- Carries the busbar housings and two breaker rails in a distribution board, above a flat mounting pan.
- Datum: the pan's face, at the centre of this part's screws; y up.
- Pan: M4 threads on 284 wide, three rows 250 apart.
- Inner cover: rear face 80.8 in front of the pan, 1.2 thick. Measured from the plane on which the rails stand, the breakers' shoulders are at 51.5 and must stay behind the cover; their noses, at 71.5, must pass through it.
- Rails: 560 long, centred at x = ±112, each with a flat foot 27 wide; M5 screws at y = ±87.5 and ±262.5.
- Busbar housings: five, 108 apart, the middle one at y = -10; two 3.5 mm screws each, from behind, at (54, 36) and (-54, -36) from its centre.
- End cap of the busbars: M4 at x = ±72, y = 267.
- Sixty breakers, about 6.5 kg. Earthed through the pan.
- Needed: 3,000 a year.

The height comes first. At 28 mm the breakers' shoulders stand 79.5 in front of the pan, 1.3 behind the cover, and their noses come 17.5 through it. Without the lift the noses would stop behind the cover.

A shallow top hat gives that height from one sheet: 1.5 mm galvanised steel, laser-cut, folded and left bare, so that it bonds to the pan. The face is 260 wide. Its flat ends at x = 127, after the bend's outer radius of 3, and the rails' feet reach 125.5. The feet of the tray are 22 wide and take the pan's screws. Its length of 560 matches the rails.

Rails and end cap are screwed from the front, so their holes take clinch nuts. The housings are screwed from behind, through plain 4 mm holes, before the tray goes onto the pan.

CAD program (build123d, mm):

```python
"""Tray. z = 0 is its front face, 28 in front of the pan's face, which is the brief's datum; x and y are as in the brief."""

from build123d import *

T, R = 1.5, 1.5  # sheet, inside bend radius
CLEAR = 4
CLINCH_M4 = 5.4
CLINCH_M5 = 6.4
TRAY_W, TRAY_L, TRAY_FOOT, TRAY_H, TRAY_SCREWS = 260, 560, 22, 28, (284, 250)
PITCH, MODULES, WAYS = 18, 5, 6  # pole pitch; modules, and branch bars in each
MODULE_L = WAYS * PITCH
BUS_L, BUS_W, BUS_Z = MODULES * MODULE_L, 130, 160
TRAY_Z = BUS_Z + (TRAY_L - BUS_L) / 2
BASE_SCREWS = [(s * 54, s * 2 * PITCH) for s in (1, -1)]
MODULE_AT = [(k - (MODULES - 1) / 2) * MODULE_L for k in range(MODULES)]
DIN_SLOT_AT = [25 * (k - 10.5) for k in range(22)]
DIN_X = BUS_W / 2 + 47  # half of a 90 module, and room to unhook it
END_CAP_L = 14
EAR = 14
SIDES = (-1, 1)


def grid(pitch, nx=2, ny=2, at=(0, 0)):
    return [(at[0] + (i - (nx - 1) / 2) * pitch[0], at[1] + (j - (ny - 1) / 2) * pitch[1]) for i in range(nx) for j in range(ny)]


def folded(path, t=T, r=R):
    """Section of a bent sheet: the path is one face, and the metal lies to its left."""
    points = [Vector(p) for p in path]
    normals = [(b - a).normalized().rotate(Axis.Z, 90) for a, b in zip(points, points[1:])]
    pairs = list(zip(normals[:1] + normals, normals + normals[-1:]))
    others = [p + (a + b) * (t / (1 + a.dot(b))) for p, (a, b) in zip(points, pairs)]
    with BuildSketch() as section:
        Polygon(*points, *others[::-1], align=None)
        for p, q, (a, b) in list(zip(points, others, pairs))[1:-1]:
            inner, outer = (q, p) if a.cross(b).Z > 0 else (p, q)
            fillet(section.vertices().sort_by_distance(inner)[0], r)
            fillet(section.vertices().sort_by_distance(outer)[0], r + t)
    return section.sketch


def top_hat(width, height, foot):
    right = [(width / 2 + foot, T - height), (width / 2, T - height), (width / 2, 0)]
    return folded(right + [(-x, z) for x, z in right[::-1]])


def circles(*patterns):
    """A sketch of holes; each pattern is a diameter and its places."""
    with BuildSketch() as holes:
        for d, places in patterns:
            with Locations(*places):
                Circle(d / 2)
    return holes.sketch


RAIL_FIXINGS = [(s * DIN_X, y) for s in SIDES for y in DIN_SLOT_AT[::7]]
END_CAP_FIXINGS = grid((BUS_W + EAR, 0), 2, 1, at=(0, BUS_Z - TRAY_Z + (BUS_L + END_CAP_L) / 2))

with BuildPart() as tray:
    extrude(Plane.XZ * top_hat(TRAY_W, TRAY_H, TRAY_FOOT), TRAY_L / 2, both=True)
    holes = circles((5, grid(TRAY_SCREWS, 2, 3)),
                    (CLEAR, [(x, y + m + BUS_Z - TRAY_Z) for m in MODULE_AT for x, y in BASE_SCREWS]),
                    (CLINCH_M5, RAIL_FIXINGS), (CLINCH_M4, END_CAP_FIXINGS))
    extrude(holes, -TRAY_H, mode=Mode.SUBTRACT)

result = tray.part
```
